The beak finishes the foam head of a 15 g flapping toy eagle and is the first thing to hit a wall.

- Fits over a foam stub on the head, 22.7 mm wide and 18 mm high at its root and 3.2 mm long.
- Meets the head flush where the head's outline is 24 mm wide and 19.3 mm high.
- Is glued for good, with about 0.05 mm for the glue.
- Must read as a broad, blunt eagle's beak, with crisp detail and a gloss that foam can't give.
- No sharp point: children of eight and up handle it.
- As light as possible, because it sits at the very front.
- 50,000 a year.

Gloss, detail and knocks ask for a hard skin, and the mass asks for a thin one. So the beak is a hollow cap in injection-moulded nylon (PA6) with a 0.6 mm wall. The foam stub fills only its first 3 mm, and the rest stays empty.

The outline starts at the head's 24 x 19.3 mm and narrows all the way to a blunt tip 14.5 mm ahead. That gives the blunt shape, and it lets the cavity draw off toward the tip while the core leaves through the open base.

Two details make it a beak and not a cone: a shallow dent for each nostril, and a ridge 0.9 mm wide that stands 0.35 mm proud along the middle. Elsewhere the inside follows the outside at one wall thickness, so the glue gap round the stub stays even. The wall thins to about 0.4 mm under each nostril, and also round the front end of the hollow, where that is some 3 mm wide.

For the children's sake the ridge stops short of the tip. Run on over it, the ridge would end there in a square step with two sharp corners, 0.35 mm ahead of all the rest, and rounding them would still leave a nub in front. So the ridge rises out of the skin some 2 mm above the tip's flat end and stays about 0.3 mm behind it. That end, 1.2 mm wide and 1.4 mm high, is what meets a wall or a hand first.

The part in build123d (millimetres):

```python
"""Beak. A thin hard cap on the foam nose.

The origin is on the bird's wing hinge, 36 mm behind the beak's open base: x to the bird's left, y aft, z up.
"""

import functools
import math
from bisect import bisect
from itertools import accumulate
from build123d import *

def sin(degrees):
    return math.sin(math.radians(degrees))


def cos(degrees):
    return math.cos(math.radians(degrees))


def tan(degrees):
    return math.tan(math.radians(degrees))


def polar(radius, degrees, about=(0, 0)):
    return (about[0] + radius * cos(degrees), about[1] + radius * sin(degrees))


def bearing(start, end):
    return math.degrees(math.atan2(end[1] - start[1], end[0] - start[0]))


FOAM_DRAFT = 1.5
BEAK_ROWS = [
    (-50.5, -24.2, -25.6, 0.6, -25, 2, 2, 0),
    (-50.2, -22.2, -26.3, 1.9, -25, 2.1, 2.2, 0.08),
    (-49.3, -19.6, -26.9, 3.8, -25, 2.2, 2.4, 0.15),
    (-47.5, -16.6, -27.5, 6.2, -25.2, 2.5, 2.8, 0.25),
    (-44.5, -13.4, -28.1, 8.8, -25.5, 2.8, 3.2, 0.3),
    (-40.5, -11.2, -28.8, 10.8, -25.8, 3.1, 3.4, 0.3),
    (-36, -10.2, -29.5, 12, -26, 3.3, 3.4, 0.3),
]
BEAK_BASE = BEAK_ROWS[-1][0]
BEAK_WALL = 0.6
NOSTRIL_AT, NOSTRIL_R, RIDGE, RIDGE_W = (8.4, -43.9, -15.3), 2.4, 0.35, 0.9


def smooth(rows, count):
    """Rows at even steps, on curves through the given ones that never overshoot them."""
    steps = [math.hypot(b[0] - a[0], max(abs(v - u) for u, v in zip(a[1:4], b[1:4]))) for a, b in zip(rows, rows[1:])]
    rates = [[(v - u) / h for u, v in zip(a, b)] for a, b, h in zip(rows, rows[1:], steps)]
    slopes = [rates[0], *([2 * p * q / (p + q) if p * q > 0 else 0 for p, q in zip(a, b)] for a, b in zip(rates, rates[1:])), rates[-1]]
    out = []
    for i in range(count):
        s, k = i * sum(steps) / (count - 1), 0
        while k < len(steps) - 1 and s > steps[k]:
            s, k = s - steps[k], k + 1
        t, h = s / steps[k], steps[k]
        out.append([(1 + 2 * t) * (1 - t) ** 2 * a + t * (1 - t) ** 2 * h * p + t * t * (3 - 2 * t) * b + t * t * (t - 1) * h * q for a, b, p, q in zip(rows[k], rows[k + 1], slopes[k], slopes[k + 1])])
    return out


def inset(rows, wall):
    """The rows of the room inside a wall."""
    out = []
    for k, (y, top, bottom, half, waist, *form) in enumerate(rows):
        a, b = rows[max(k - 1, 0)], rows[min(k + 1, len(rows) - 1)]
        down, up, across = (wall * math.hypot(1, (b[i] - a[i]) / (b[0] - a[0])) for i in (1, 2, 3))
        out.append((y, top - down, bottom + up, half - across, max(waist, bottom + up + 0.6 * (waist - bottom)), *form))
    return out


def flank(row, side=1):
    """One side of a section, from its top in the bird's middle plane to its bottom. It leaves that plane with the draft of the foam head, which is moulded in two halves."""
    y, top, bottom, half, waist, above, below, lean = row
    slope, fine = tan(FOAM_DRAFT), []
    for k in range(361):
        high, power = (top - waist, above) if k < 180 else (waist - bottom, below)
        rise = math.copysign(abs(cos(k / 2)) ** (2 / power), cos(k / 2))
        x = half * sin(k / 2) ** (2 / power) * (1 - lean * max(rise, 0) ** 1.3) if 0 < k < 360 else 0
        fine.append(Vector(side * x, y, waist + (high - slope * x) * rise))
    run = [0, *accumulate((b - a).length for a, b in zip(fine, fine[1:]))]
    spots = [(bisect(run, s := run[-1] * k / 16) - 1, s) for k in range(1, 16)]
    points = [fine[0], *(fine[i] + (fine[i + 1] - fine[i]) * ((s - run[i]) / (run[i + 1] - run[i])) for i, s in spots), fine[-1]]
    ways = [Vector(side * way, 0, -2 * slope).normalized() * (run[-1] / 16) for way in (1, -1)]
    return Edge.make_spline(points, ways, parameters=list(range(17)), scale=False)


def sections(rows, whole=False):
    """Faces across the bird at these rows: its left half, or both halves."""
    flanks = [flank(row) for row in rows]
    return [Face(Wire([edge, flank(row, -1) if whole else Edge.make_line(edge @ 1, edge @ 0)])) for row, edge in zip(rows, flanks)]


@functools.cache
def beak_skin():
    rows = smooth(BEAK_ROWS, 14)
    with BuildPart() as skin:
        loft(sections(rows, whole=True))
        with Locations(*[(side * NOSTRIL_AT[0], *NOSTRIL_AT[1:]) for side in (1, -1)]):
            Sphere(NOSTRIL_R, mode=Mode.SUBTRACT)
        # The ridge down its middle. It starts under the skin and rises out of it above the tip, so no end of it stands out
        with BuildSketch(Plane.YZ):
            with BuildLine():
                tops = [row[:2] for row in rows]
                raised = [polar(RIDGE, bearing(before, after) + 90, top) for before, top, after in zip(tops, tops[1:], tops[2:])]
                crest = Spline((tops[1][0] + RIDGE, tops[1][1]), *raised[1:], (BEAK_BASE, tops[-1][1] + RIDGE))
                Polyline(crest @ 1, (BEAK_BASE, BEAK_ROWS[0][4]), crest @ 0)
            make_face()
        extrude(amount=RIDGE_W / 2, both=True)
    return skin.part


@functools.cache
def beak_room():
    rows = inset([row for row in smooth(BEAK_ROWS, 14) if row[0] > BEAK_ROWS[0][0] + BEAK_WALL], BEAK_WALL)
    with BuildPart() as room:
        loft(sections(rows, whole=True))
    return room.part


with BuildPart() as beak:
    add(beak_skin())
    add(beak_room(), mode=Mode.SUBTRACT)

result = beak.part
```
